We need the long side member of a child's bed, 6,000 a year, to span 1988 mm between 32 mm thick posts with no leg between, because another bed rolls beneath. A person of 1335 N may sit anywhere along it, ideally with no more than 8 mm of sag. Heights are from the centre of its end joints: each post has two holes for M6 x 80 bolts at ±32 mm and two 10 mm dowel bores at ±15 mm that take 14 mm of a 40 mm dowel; a 25 x 30 mm ledge for the slats lies along the inner face with its top at +5 mm, on seven 40 mm screws 278 mm apart along its centre line; the bed below reaches up to -76 mm, and the deck's top is at +24 mm.

Sitting at mid-span governs. In pine, 108 x 22 mm, the stress is 1335 × 1988 / 4 / 42,800 = 15.5 MPa, which is moderate. The sag at 9 GPa is 10.5 mm, so the 8 mm wish is missed. A 120 mm rail would reach 7.7 mm, but it would stand higher under the sitter's legs or take most of the gap below. At 108 mm the underside is 22 mm above the other bed and still clears it when bent.

The bolts enter through 7 mm bores in the end grain and meet barrel nuts 39 mm in, which leaves 34 mm of wood for the nuts to pull against. The nut bores go 17 mm deep from the inner face and stop 5 mm short of the outside, so the painted face stays plain.

The dowels take the shear: 1335 / (2 × 78.5) = 8.5 MPa if the sitter is beside a post. Their bores are 27 mm deep for 26 mm of dowel. Pilots for the ledge's screws are 16 mm deep and do not break through.

The part in CadQuery (millimetres):

```python
"""Upper side rail."""

import cadquery as cq

POST_T = 32
FRAME_T = 22
EASE = 1.5  # radius on the edges that a hand meets
GLUE_ROOM = 1  # under a dowel
MATTRESS_L = 1905
WELL_L = MATTRESS_L + 15
RUNNING_GAP = 12  # at each end of the pull-out bed
UPPER_L = WELL_L + 2 * (FRAME_T + RUNNING_GAP)
RAIL_H, RAIL_T = 108, 22
BOLT_PITCH = 64
LEDGE_W = 25
LEDGE_H = 30
LEDGE_TOP = 5
SLAT_PITCH = 139
LEDGE_SCREWS = 7
DOWEL_PITCH = 30
RAIL_DOWEL_D, RAIL_DOWEL_L, RAIL_DOWEL_IN = 10, 40, 14  # two carry each end of a side rail; length in the post
BOLT_L = 80
BOLT_HOLE = 7
NUT_L = 12
NUT_HOLE = 10.2
BOLT_PAST = 9
LONG_SCREW = 40
PILOT = 2.5
BOTH = (-1, 1)


def row(count, pitch):
    return [(k - (count - 1) / 2) * pitch for k in range(count)]


DOWEL_ZS, BOLT_ZS = row(2, DOWEL_PITCH), row(2, BOLT_PITCH)
LEDGE_SCREW_XS = row(LEDGE_SCREWS, 2 * SLAT_PITCH)
LEDGE_Z = LEDGE_TOP - LEDGE_H / 2
UPPER_GRIP = POST_T


def nut_x(length, grip):
    return length / 2 - (BOLT_L - grip - BOLT_PAST)


length = UPPER_L
grip = UPPER_GRIP

nut = nut_x(length, grip)
rail = cq.Workplane("XY").box(length, RAIL_T, RAIL_H).edges("|X").fillet(EASE)

for s in BOTH:
    end = cq.Workplane("YZ", origin=(s * length / 2, 0, 0))
    bolts = (
        end.pushPoints([(0, z) for z in BOLT_ZS])
        .circle(BOLT_HOLE / 2)
        .extrude(-s * (BOLT_L - grip + 5))
    )
    dowels = (
        end.pushPoints([(0, z) for z in DOWEL_ZS])
        .circle(RAIL_DOWEL_D / 2)
        .extrude(-s * (RAIL_DOWEL_L - RAIL_DOWEL_IN + GLUE_ROOM))
    )
    rail = rail.cut(bolts).cut(dowels)

side = cq.Workplane("XZ", origin=(0, RAIL_T / 2, 0))
nuts = (  # barrel nuts
    side.pushPoints([(s * nut, z) for s in BOTH for z in BOLT_ZS])
    .circle(NUT_HOLE / 2)
    .extrude((RAIL_T + NUT_L) / 2)
)
pilots = (
    side.pushPoints([(x, LEDGE_Z) for x in LEDGE_SCREW_XS])
    .circle(PILOT / 2)
    .extrude(LONG_SCREW - LEDGE_W + 1)
)

result = rail.cut(nuts).cut(pilots)
```
